Crews hoist a pole-mounted circuit breaker of up to 210 kg by slings hooked into eyes like this: four stand on the 3 mm roof of its steel box, and two on the front face, 40 mm high with its corners rounded to 8 mm, of a rectangular tube at the rear. Two eyes may have to carry everything, which is 210 x 9.81 / 2 = 1,030 N each, with the sling leaning up to 20 degrees out of the eye's plane; on the tube the pull comes 70 degrees off the seat's normal, in the eye's plane. They stay on the unit outdoors for its whole life, and 3,600 are needed a year.

One shape has to serve a thin roof and a narrow tube, and bear a pull from several directions. It is a 4 mm S235 blank, laser-cut and bent once into an upright eye on a foot.

The foot, 32 x 36 mm, spreads the pull over the roof sheet and gives a long weld. On the tube only 24 mm of the face is flat, so the 36 mm width reaches 6 mm over each rounded corner, where the gap grows to 2.7 mm. There the foot must be welded across its full width at heel and toe, and these welds and those along its sides must fill the gaps.

The 20 mm hole sits 30 mm above the seat in a round head of 36 mm. Beside it remain 2 x 8 x 4 = 64 mm², so a straight pull makes 16 MPa. The leaning sling is harder on it: 1,030 x tan 20° = 375 N sideways at the hole's top, 38 mm above the middle of the foot's thickness. The upright pull also acts 6 mm outside the line where the bend meets the foot. When the sling leans over the foot the two add up, on the roof to (375 x 38 + 1,030 x 6) / 96 = 213 MPa at that line, a tenth under the steel's 235 MPa. On the tube only 1,030 x cos 70° = 352 N pulls off the seat, which makes (375 x 38 + 352 x 6) / 96 = 170 MPa. There the plate is loaded edgewise too, by 1,030 x sin 70° = 968 N, 28 mm above the middle of the foot's thickness. This twists the foot at the same line, with 3 x 968 x 28 / (36 x 4²) = 141 MPa of shear, and with the bending that makes √(170² + 3 x 141²) = 298 MPa, over the steel's 235 MPa. So a weld that only begins at that line is not enough on the tube: at the heel it must fill the groove under the bend, out to the upright's back and across all 36 mm. The upright then stands on the weld, and its root bears 375 x 38 / 96 + 1,030 x 30 / 864 = 184 MPa.

It is welded on and coated with what carries it.

The part in FreeCAD (millimetres):

```python
"""Lifting lug."""

from math import sqrt

import FreeCAD as App
import Part
from FreeCAD import Vector

LUG_W = 36
LUG_T = 4
LUG_EYE = 30


def bent(x, length, height, t, r):
    """The section of bent sheet, in the YZ plane at x, with the inside radius r."""
    c = r + t  # both arcs of the bend are centred on (c, c)
    outer = c - (r + t) / sqrt(2)
    inner = c - r / sqrt(2)
    edges = [
        Part.LineSegment(Vector(x, 0, height), Vector(x, 0, c)),
        Part.Arc(Vector(x, 0, c), Vector(x, outer, outer), Vector(x, c, 0)),
        Part.LineSegment(Vector(x, c, 0), Vector(x, length, 0)),
        Part.LineSegment(Vector(x, length, 0), Vector(x, length, t)),
        Part.LineSegment(Vector(x, length, t), Vector(x, c, t)),
        Part.Arc(Vector(x, c, t), Vector(x, inner, inner), Vector(x, t, c)),
        Part.LineSegment(Vector(x, t, c), Vector(x, t, height)),
        Part.LineSegment(Vector(x, t, height), Vector(x, 0, height)),
    ]
    return Part.Face(Part.Wire([e.toShape() for e in edges]))


lug = bent(-LUG_W / 2, 32, LUG_EYE, LUG_T, LUG_T).extrude(Vector(LUG_W, 0, 0))

# Round top, concentric with the eye
left = Vector(-LUG_W / 2, 0, LUG_EYE)
top = Vector(0, 0, LUG_EYE + LUG_W / 2)
right = Vector(LUG_W / 2, 0, LUG_EYE)
half_disc = Part.Face(Part.Wire([
    Part.Arc(left, top, right).toShape(),
    Part.LineSegment(right, left).toShape(),
]))
lug = lug.fuse(half_disc.extrude(Vector(0, LUG_T, 0))).removeSplitter()

eye = Part.makeCylinder(10, LUG_T + 2, Vector(0, -1, LUG_EYE), Vector(0, 1, 0))
lug = lug.cut(eye)

result = lug
Part.show(result)
```
